An unpowered walking machine of 7 kg rolls forward on rigid curved feet, and this is the body of one. Take the point of its flat top under the middle of the ankle shoe as datum. It bolts up under a 37 × 36 mm ankle shoe with an 8 mm thick base, through two M4 × 16 cap screws 7.5 mm to each side and 4 mm ahead; two lips under the shoe, 28.1 mm apart, keep it straight.

The finished rolling surface must be an arc of 72 mm radius, centred 56 mm ahead and 13 mm below. It is made up of a 4 mm rubber sole and a 1 mm tread, both glued on, and the tread also wraps over the toe. One foot may briefly carry the whole weight, 70 N. The foot is at the end of a swinging leg, so mass matters. Eight a year.

Weight at the end of the leg slows the swing, so the foot is an open loop instead of a solid block. Its underside has a 67 mm radius, which is the 72 mm arc less sole and tread, and the rim is 4 mm thick. The shoe holds the loop at its rear, and the floor's push on the arc points at the arc's centre, so its lever about any point of the rim is at most the rim's mean radius, 65 mm. Even if the rim bore this alone, without the instep, 70 N × 65 mm = 4.55 N m on a 28 × 4 mm section gives 61 MPa, and 6061-T6 yields at about 275 MPa.

At the front, the metal steps out by the sole's thickness, so the tread runs on smoothly from rubber to metal and round a 12 mm toe. A straight instep closes the loop.

Under the shoe the metal is about 13 mm thick, and the M4 screws reach 16 − 8 = 8 mm into it. The 28 mm width fits between the shoe's lips.

The same outline runs right across, so it is milled from 6061-T6 plate in one profile, and only the screw holes need a second setup.

The model, in FreeCAD:

```python
"""Foot."""

import FreeCAD as App
import Part
from FreeCAD import Vector
from math import acos, atan2, cos, degrees, hypot, radians, sin, sqrt

SHOE_D = 36
FOOT_SCREWS, FOOT_SCREW, FOOT_THREAD = ((-7.5, -4), (7.5, -4)), 4, 16
FOOT_W, FOOT_R, FOOT_CENTRE = 28, 72, (-56, -13)
FOOT_RIM, SOLE_T, TREAD_T = 4, 4, 1
TOE_R, TOE_ANGLE, TOE_FLAT, SOLE_START = 12, 19, 2, 28  # angles below the level of the sole's centre
INSTEP = (-23, -11)
INSTEP_R = 10
WINDOW_R, STEP_R, STEP_RUN = 6, 3.2, 2  # the step at the sole's front end runs out over so many degrees


def polar(centre, r, angle):
    return centre[0] + r * cos(radians(angle)), centre[1] + r * sin(radians(angle))


def touch(point, centre, r, side):
    """Where a line from point touches a circle; side is 1 or -1."""
    dx, dy = point[0] - centre[0], point[1] - centre[1]
    return polar(centre, r, degrees(atan2(dy, dx) + side * acos(r / hypot(dx, dy))))


def ahead_view(point, x=0):
    return Vector(x, -point[0], point[1])  # u = forward, v = z


def line(*points):
    return Part.makePolygon([ahead_view(p) for p in points]).Edges


def arc(*points):
    return [Part.Arc(*[ahead_view(p) for p in points]).toShape()]


def extrude_both(edges, amount):
    """A solid from a closed profile at x = 0, so far to each side."""
    face = Part.Face(Part.Wire(edges))
    return face.translated(Vector(-amount, 0, 0)).extrude(Vector(2 * amount, 0, 0))


def round_at(solid, point, r):
    """Rounds the edge that runs across the foot through point."""
    edges = [e for e in solid.Edges
             if e.BoundBox.XLength > 1 and e.CenterOfMass.distanceToPoint(ahead_view(point)) < 0.01]
    return solid.makeFillet(r, edges)


SOLE_CENTRE = (-FOOT_CENTRE[0], FOOT_CENTRE[1])
TREAD_R = FOOT_R - TREAD_T
RIM_R = TREAD_R - SOLE_T
TOE_CENTRE = polar(polar(SOLE_CENTRE, TREAD_R - TOE_R, -TOE_ANGLE), TOE_FLAT, 90 - TOE_ANGLE)
INSTEP_START = (-INSTEP[0], INSTEP[1])
TOE_TOP = touch(INSTEP_START, TOE_CENTRE, TOE_R, -1)

heel = (SOLE_CENTRE[0] - sqrt(RIM_R**2 - SOLE_CENTRE[1] ** 2), 0)
step, brow = polar(SOLE_CENTRE, RIM_R, -SOLE_START), (SHOE_D / 2, 0)
tread = [polar(SOLE_CENTRE, TREAD_R, -a) for a in (SOLE_START - STEP_RUN, TOE_ANGLE + STEP_RUN, TOE_ANGLE)]
toe = polar(TOE_CENTRE, TOE_R, -TOE_ANGLE)
side = (
    arc(heel, polar(SOLE_CENTRE, RIM_R, -90), step)
    + line(step, tread[0])
    + arc(*tread)
    + line(tread[-1], toe)
    + arc(toe, polar(TOE_CENTRE, TOE_R, 45), TOE_TOP)
    + line(TOE_TOP, INSTEP_START, brow, heel)
)
foot = extrude_both(side, FOOT_W / 2)
foot = round_at(foot, INSTEP_START, INSTEP_R)
foot = round_at(foot, step, STEP_R)

# the window is a circle cut off by a line FOOT_RIM below the top of the foot
window_r = RIM_R - FOOT_RIM
up = degrees(atan2(TOE_TOP[1] - TOE_CENTRE[1], TOE_TOP[0] - TOE_CENTRE[0]))  # square to the top of the foot
height = (
    (TOE_TOP[0] - SOLE_CENTRE[0]) * cos(radians(up))
    + (TOE_TOP[1] - SOLE_CENTRE[1]) * sin(radians(up))
    - FOOT_RIM
)
half = degrees(acos(height / window_r))
back, front = polar(SOLE_CENTRE, window_r, up + half), polar(SOLE_CENTRE, window_r, up - half)
window = extrude_both(arc(back, polar(SOLE_CENTRE, window_r, up + 180), front) + line(front, back), FOOT_W)
window = window.makeFillet(WINDOW_R, [e for e in window.Edges if e.BoundBox.XLength > 1])
foot = foot.cut(window)

for x, y in FOOT_SCREWS:
    foot = foot.cut(Part.makeCylinder(FOOT_SCREW / 2, FOOT_THREAD, Vector(x, y, 0), Vector(0, 0, -1)))

result = foot
Part.show(result)
```
